Behind the open fork of a robot's forearm lies a room with two motors, and hot spatter must not get in past the torch cable. At the place for this barrier the cast room is 74 mm wide and about 93 mm high, from 29 mm below the cable's axis to 64.5 mm above, with slightly sloping walls and rounded corners. The Ø20 mm torch cable slides to and fro through it as the wrist bends, and a Ø3 mm sensor lead runs beside it, 12 mm to one side. A year's output is 500 arms with one barrier each.

Cast walls vary and slope, so a rigid plate would leave gaps. I cut the barrier from 8 mm chloroprene rubber. It is 74.4 mm wide, 0.2 over the room at each side, and 92.5 mm high, so it is squeezed in across the width and glued round its edge. Eight millimetres give the glue a broad band and keep the wall upright when the cable drags on it.

The cable must slide, so its hole is 21.2 mm, 0.6 mm clear all round. The sensor lead shares that hole: the opening tapers out to a 5 mm round end at 12 mm from the centre. One opening lets both lines move together; with the lead only 12 mm out, a hole of its own would run into the cable's. The rubber alone doesn't keep spatter out: the ring round the cable is open by 0.6 mm, and on each side of the lead the taper leaves a gap that lets a 2.5 mm droplet straight through. So a patch of 3 mm aramid felt, 45 mm square, is glued over the opening on the fork's side, with at least 8 mm of glue all round. Its two holes, 18.8 and 1.8 mm, are each 1.2 mm smaller than their lines, so the felt still touches the cable when that lies against the rubber. Only toward the lead does the taper let the cable go further, 0.9 mm, and then a 0.3 mm slit can open on its far side. Between the two holes 1.7 mm of felt is left. The model draws felt and rubber as one solid. A little dust may still pass the felt.

The model, in build123d:

```python
"""Spatter wall, drawn lying flat: the torch cable runs along Z through the origin, and Y points up in the forearm."""

import math
from collections import namedtuple
from build123d import *

UP = (0, 0, 1)
LEFT = (0, 1, 0)
RIGHT = (0, -1, 0)
FRONT = (1, 0, 0)
BACK = (-1, 0, 0)
Hub = namedtuple("Hub", "u v r")
Seat = namedtuple("Seat", "name on d height rough keep fit", defaults=(0, 0, False))
Flat = namedtuple("Flat", "name on long wide height corner", defaults=(8,))
PITCH = {2.5: 0.45, 3: 0.5, 4: 0.7, 5: 0.8, 6: 1, 8: 1.25, 10: 1.5, 12: 1.75}
LEAD_IN = 0.6
STOCK = 2.5  # left on castings where they are machined


def face(way, x=0, y=0, z=0):
    """The plane through a point that looks along way."""
    return Plane(origin=(x, y, z), x_dir=LEFT if way[0] else FRONT, z_dir=way)


def block(u0, u1, v0, v1, r):
    return [(u1, v1, r), (u0, v1, r), (u0, v0, r), (u1, v0, r)]


def outline(shape, inset=0, least=1):
    """A closed wire, anticlockwise through corners (u, v, radius) and round hubs, moved inward by inset."""
    if len(shape) == 1:
        return Wire.make_circle(shape[0].r - inset, face(UP, shape[0].u, shape[0].v))
    nodes = [(Vector(n[0], n[1]), n.r if isinstance(n, Hub) else 0) for n in shape]
    sides = []
    for (a, ra), (b, rb) in zip(nodes, nodes[1:] + nodes[:1]):
        normal = math.atan2((b - a).Y, (b - a).X) - math.acos((ra - rb) / (b - a).length)
        sides.append((normal, a.X * math.cos(normal) + a.Y * math.sin(normal) + ra - inset))
    bends = []
    for node, (a, da), (b, db) in zip(shape, sides[-1:] + sides[:-1], sides):
        turn = (b - a) % math.tau
        if isinstance(node, Hub):
            u, v, r, turn = node.u, node.v, node.r - inset, turn - math.tau * (node.r < 0)
        else:
            turn -= math.tau * (turn > math.pi)
            r = math.copysign(node[2] and max(node[2] - math.copysign(1, turn) * inset, least if turn > 0 else 1), turn)
            u = ((da - r) * math.sin(b) - (db - r) * math.sin(a)) / math.sin(turn)
            v = ((db - r) * math.cos(a) - (da - r) * math.cos(b)) / math.sin(turn)
        bends.append([Vector(u + r * math.cos(t), v + r * math.sin(t)) for t in (a, a + turn / 2, a + turn)])
    edges = []
    for bend, following in zip(bends, bends[1:] + bends[:1]):
        if (bend[0] - bend[2]).length > 1e-6:
            edges.append(Edge.make_three_point_arc(*bend))
        edges.append(Edge.make_line(bend[2], following[0]))
    return Wire(edges)


def prism(shape, on, height, inset=0):
    return Solid.extrude(on * Face(outline(shape, inset)), on.z_dir * height)


def turned(profile, on=Plane.XY):
    """A solid of revolution about the plane's normal, from corners (r, z) or (r, z, radius)."""
    section = Face(outline([(*p, 0)[:3] for p in profile]) if any(len(p) > 2 for p in profile) else Wire.make_polygon(profile))
    return Solid.revolve(Plane.XZ * section, 360, Axis.Z).moved(on.location)


def pilot_drill(holes):
    """Diameter and depth of the drill that goes before a reamer or a tap."""
    if holes.kind == "reamed":
        return holes.d - 0.2, holes.depth + 1
    return holes.d - PITCH[holes.d], max(holes.depth + 3 * PITCH[holes.d], holes.way)


def machine(features):
    """Cuts seats, flats and holes out of the part that is being built."""
    for f in features:
        if isinstance(f, Seat):
            r, k, c = f.d / 2, f.keep / 2, LEAD_IN
            mouth = [(r, f.height - c), (r + c, f.height), (r + c, f.height + STOCK)] if f.fit else [(r, f.height)]
            add(turned([(k, 0), (r, 0), *mouth, (k, mouth[-1][1])], f.on), mode=Mode.SUBTRACT)
        elif isinstance(f, Flat):
            add(prism(block(-f.long / 2, f.long / 2, -f.wide / 2, f.wide / 2, f.corner), f.on, f.height), mode=Mode.SUBTRACT)
        else:
            steps = [*([f.sink] if f.sink else []), (f.d, f.depth), *([pilot_drill(f)] if f.kind in ("tapped", "reamed") else [])]
            wall = [p for (d, depth), top in zip(steps, [0] + [s[1] for s in steps]) for p in ((d / 2, -top), (d / 2, -depth))]
            with Locations(f.on), Locations(*f.spots):
                add(turned([(0, 0), *wall, (0, wall[-1][1])]), mode=Mode.SUBTRACT)


FORK_GAP = 42
Sheet = namedtuple("Sheet", "thick shape holes windows drilled foot tick", defaults=((), (), (), None, None))
TICK_WIDE, TICK_DEEP = 0.2, 0.3
TORCH_CABLE_D = 20
SENSOR_LEAD_OUT = 12
SPATTER_WALL = Sheet(8, block(4.8 - FORK_GAP, FORK_GAP - 4.8, -28.5, 64, 5), windows=[[Hub(0, 0, TORCH_CABLE_D / 2 + 0.6), Hub(SENSOR_LEAD_OUT, 0, 2.5)]])
# A patch of aramid felt closes the opening; its holes are smaller than the cable and the lead, so that it touches both
SENSOR_LEAD_D, FELT_SQUEEZE = 3, 1.2
FELT_PATCH = Sheet(3, block(-22.5, 22.5, -22.5, 22.5, 3), [([(0, 0)], TORCH_CABLE_D - FELT_SQUEEZE), ([(SENSOR_LEAD_OUT, 0)], SENSOR_LEAD_D - FELT_SQUEEZE)])


def foot_shape(sizes):
    x0, x1, length = sizes.foot[:3]
    return [(x0, 0, 0), (x1, 0, 0), (x1, length, 4), (x0, length, 4)]


sizes = SPATTER_WALL

t = sizes.thick
with BuildPart() as part:
    with BuildSketch():
        add(Face(outline(sizes.shape)))
        for spots, d in sizes.holes:
            with Locations(*spots):
                Circle(d / 2, mode=Mode.SUBTRACT)
        for window in sizes.windows:
            add(Face(outline(window)), mode=Mode.SUBTRACT)
    extrude(amount=t, dir=UP)
    if sizes.foot:  # inside radius of one thickness
        x0, x1, _, spots, d = sizes.foot
        with BuildSketch(Plane.XZ):
            Polygon((x0, 0), (x1, 0), (x1, t), (x0, t), align=None)
        revolve(axis=Axis((0, 0, 2 * t), BACK), revolution_arc=90)
        with BuildSketch(face(RIGHT, 0, -t, 2 * t)):
            add(Face(outline(foot_shape(sizes))))
            with Locations(*spots):
                Circle(d / 2, mode=Mode.SUBTRACT)
        extrude(amount=t, dir=RIGHT)
    if sizes.tick:
        add(prism([Hub(*end, TICK_WIDE / 2) for end in sizes.tick], face(UP, z=t - TICK_DEEP), TICK_DEEP), mode=Mode.SUBTRACT)
    machine(sizes.drilled)
    with BuildSketch(face(UP, z=t)):  # the felt, glued on the fork's side and drawn as one with the rubber
        add(Face(outline(FELT_PATCH.shape)))
        for spots, d in FELT_PATCH.holes:
            with Locations(*spots):
                Circle(d / 2, mode=Mode.SUBTRACT)
    extrude(amount=FELT_PATCH.thick, dir=UP)

result = part.part
```
